- Keeps the end turns of a motor winding off the steel core; one lies on each end face. 600 a year.
- Datum: the core's axis, a tooth along x; millimetres.
- Core: bore Ø88, outside Ø126.9, 18 teeth 9 wide. Slot mouth 2.4 wide, shoe roots at r45.3, flat slot floor 59 from the axis, corner radius 0.5.
- Slot liners stand 2 proud of the core. The first wire layer must fold their edges outward over this part.
- An Ø2.5 pin passes through at r60.2, behind one tooth.
- The housing's bore round the rear one is Ø124; a fixed recess of Ø123 surrounds the front one.
- An Ø87 rotor turns inside.
- 160 V winding, about 120 °C.

This is a flat electrical spacer under wire tension at 120 °C. Polyester sheet this thick softens from about 80 °C and would creep under the wire, so I use glass-epoxy laminate of class F, good for 155 °C. It is milled with a 1 mm cutter, since 600 pieces a year do not call for a die. The cutter leaves a 0.5 mm radius in the shoe roots, which are drawn sharp; the liners bend at 0.55 mm there and still pass.

The thickness is 1.5 mm. It holds the end turns that far from the core's face and leaves 0.5 mm of the liners standing above it, which the first wire layer folds over the edge. The slots follow the core's outline exactly, so the liners pass straight through and the sheet backs them on every tooth.

The bore is 88.4 mm, 0.2 mm behind the core's bore all round, so a slightly misplaced sheet does not reach toward the rotor. The outside is 122.4 mm and clears the tighter recess, at the front, by 0.3 mm all round. The pin's place is a round 3.1 mm notch, open at the rim, which clears the pin by 0.3 mm. There is one behind every tooth, so the sheet fits at any tooth position.

The part in CadQuery (millimetres):

```python
"""End insulator."""

from math import cos, radians, sin, tan
import cadquery as cq

STATOR_BORE = 88
SLOTS = 18
TOOTH_W, SLOT_MOUTH, SHOE_R, SLOT_FLOOR_R, SLOT_CORNER = 9, 2.4, 45.3, 59, 0.5
STATOR_PIN_R = 60.2
STATOR_PIN_D = 2.5
PIN_NOTCH_D = STATOR_PIN_D + 0.6
INSULATOR_T, INSULATOR_D = 1.5, 122.4


def slot_corners(teeth, tooth_w, shoe_r, floor_r, mouth):
    """One side of a slot that lies along x: the mouth's edge, the shoe's root and the floor's corner."""
    half = radians(180 / teeth)
    lip = ((shoe_r - mouth / 2 * sin(half)) / cos(half), mouth / 2)
    root = (shoe_r * cos(half) + tooth_w / 2 * sin(half), shoe_r * sin(half) - tooth_w / 2 * cos(half))
    return [lip, root, (floor_r, floor_r * tan(half) - tooth_w / 2 / cos(half))]


STATOR_SLOT = slot_corners(SLOTS, TOOTH_W, SHOE_R, SLOT_FLOOR_R, SLOT_MOUTH)


def slotted_ring(outside, bore, teeth, side, thickness):
    """A ring with inward teeth, the first along x."""
    side = [(bore / 2 - 1, side[0][1]), *side]
    slot = (
        cq.Workplane("XY")
        .polyline([(x, -y) for x, y in side] + side[::-1])
        .close()
        .extrude(thickness)
        .edges("|Z")
        .edges(">X")
        .fillet(SLOT_CORNER)
    )
    ring = cq.Workplane("XY").circle(outside / 2).circle(bore / 2).extrude(thickness)
    for k in range(teeth):
        ring = ring.cut(slot.rotate((0, 0, 0), (0, 0, 1), (k + 0.5) * 360 / teeth))
    return ring


pin_notches = (
    cq.Workplane("XY")
    .polarArray(STATOR_PIN_R, 0, 360, SLOTS)
    .circle(PIN_NOTCH_D / 2)
    .extrude(INSULATOR_T)
)
sheet = slotted_ring(INSULATOR_D, STATOR_BORE + 0.4, SLOTS, STATOR_SLOT, INSULATOR_T).cut(pin_notches)

result = sheet
```
